Suction holds a window cleaning robot on the glass, and this impeller has to make 5.2 kPa of it at 22,000 rpm, turning anticlockwise seen from above. Heights in mm from the glass: the motor's shaft comes down from an 8 mm collar at z = 47.5, is 4 mm with a flat that leaves 3.5, and ends at z = 40.8 in an M3 thread for washer and nut; it gives 0.02 N m. The housing's roof is at z = 48 and its nearest wall 39 from the axis, and a separate flat inlet ring of glass-filled nylon with a 27 mm mouth will close the impeller's underside at z = 39.2. The air is damp, and 50,000 are needed a year.

Pressure comes from tip speed. At 75 mm across, the tip runs at 86 m/s, and air density times that squared is 9.0 kPa. I count on 58 % of it, which gives the 5.2 kPa, and 1.5 mm is left to the housing's nearest wall.

Nine blades, 5.5 mm high and about 1.2 mm thick, sweep back by 63° from a radius of 15 to 36 mm. They stand under a back plate 1.5 mm thick. Ridges 0.3 mm high on their edges melt when the inlet ring is welded on.

Glass-filled nylon is light and stiff, and welds to a ring of the same material. A free rim at this speed would see 1,360 x 86² = 10 MPa. The mould is fed at the hub so that the piece runs true. The hub is 8 mm across with a flatted bore, and ends at z = 40, below the shaft's full section, so that washer and nut clamp it against the collar.

The part in CadQuery (millimetres):

```python
"""Impeller. Back plate, hub, and swept-back blades with ridges for the weld; it turns anticlockwise, and is balanced on its motor"""

import math
import cadquery as cq

RIB_DRAFT = 0.6
DIRECTOR_W, DIRECTOR_H = 0.65, 0.3  # the ridge that melts in an ultrasonic weld
IMPELLER_D = 75
SHROUD_Z = 38
SHROUD_T = 1.2
BLADE_H = 5.5
BLADES = 9
BLADE_T = 1.2
BLADE_LINE = [(15, 0), (25.5, -38), (35.8, -63)]  # radius and angle along a swept-back blade
IMPELLER_HUB_D, IMPELLER_HUB_Z, FAN_SHAFT, FAN_FLAT = 8, (40, 47.5), 4, 3.5


def tan(degrees):
    return math.tan(math.radians(degrees))


def polar(radius, degrees, centre=(0, 0)):
    return centre[0] + radius * math.cos(math.radians(degrees)), centre[1] + radius * math.sin(math.radians(degrees))


BLADE_Z = SHROUD_Z + SHROUD_T


def blade_prism(width, z0, z1, draft=RIB_DRAFT):
    """A slot along the blade line drawn from z0 to z1, narrowing by the draft as it goes."""
    start, middle, end = [polar(r, a) for r, a in BLADE_LINE]
    return (
        cq.Workplane("XY", origin=(0, 0, z0))
        .moveTo(*start)
        .threePointArc(middle, end)
        .offset2D(width / 2)
        .extrude(z1 - z0, taper=draft)
    )


def fan_seat(play=0):
    radius = (FAN_SHAFT + play) / 2
    flat = FAN_FLAT - FAN_SHAFT / 2 + play / 2
    half = math.sqrt(radius**2 - flat**2)
    return (
        cq.Workplane("XY", origin=(0, 0, IMPELLER_HUB_Z[0]))
        .moveTo(flat, half)
        .threePointArc((-radius, 0), (flat, -half))
        .close()
        .extrude(IMPELLER_HUB_Z[1] - IMPELLER_HUB_Z[0])
    )


plate = BLADE_Z + BLADE_H
plate_top = plate + 1.5
hub_r = IMPELLER_HUB_D / 2
hub_low, hub_high = IMPELLER_HUB_Z

# back plate and hub, each drafted away from the plate's underside
impeller = (
    cq.Workplane("XZ")
    .polyline(
        [
            (0, hub_low),
            (hub_r - (plate - hub_low) * tan(RIB_DRAFT), hub_low),
            (hub_r, plate),
            (IMPELLER_D / 2, plate),
            (IMPELLER_D / 2 - (plate_top - plate) * tan(RIB_DRAFT), plate_top),
            (hub_r - (plate_top - plate) * tan(RIB_DRAFT), plate_top),
            (hub_r - (hub_high - plate) * tan(RIB_DRAFT), hub_high),
            (0, hub_high),
        ]
    )
    .close()
    .revolve(360, (0, 0, 0), (0, 1, 0))
)

blade = blade_prism(BLADE_T + 0.1, plate, BLADE_Z)
ridge = blade_prism(DIRECTOR_W, BLADE_Z, BLADE_Z - DIRECTOR_H, 35)
blade = blade.union(ridge)
for i in range(BLADES):
    impeller = impeller.union(blade.rotate((0, 0, 0), (0, 0, 1), i * 360 / BLADES))

# shaft seat and its lead-in
lead_r = (FAN_SHAFT + 0.6) / 2
lead_in = cq.Solid.makeCone(lead_r, lead_r - 0.9, 0.9, cq.Vector(0, 0, hub_high), cq.Vector(0, 0, -1))
impeller = impeller.cut(fan_seat(0.05)).cut(cq.Workplane(obj=lead_in))

result = impeller
```
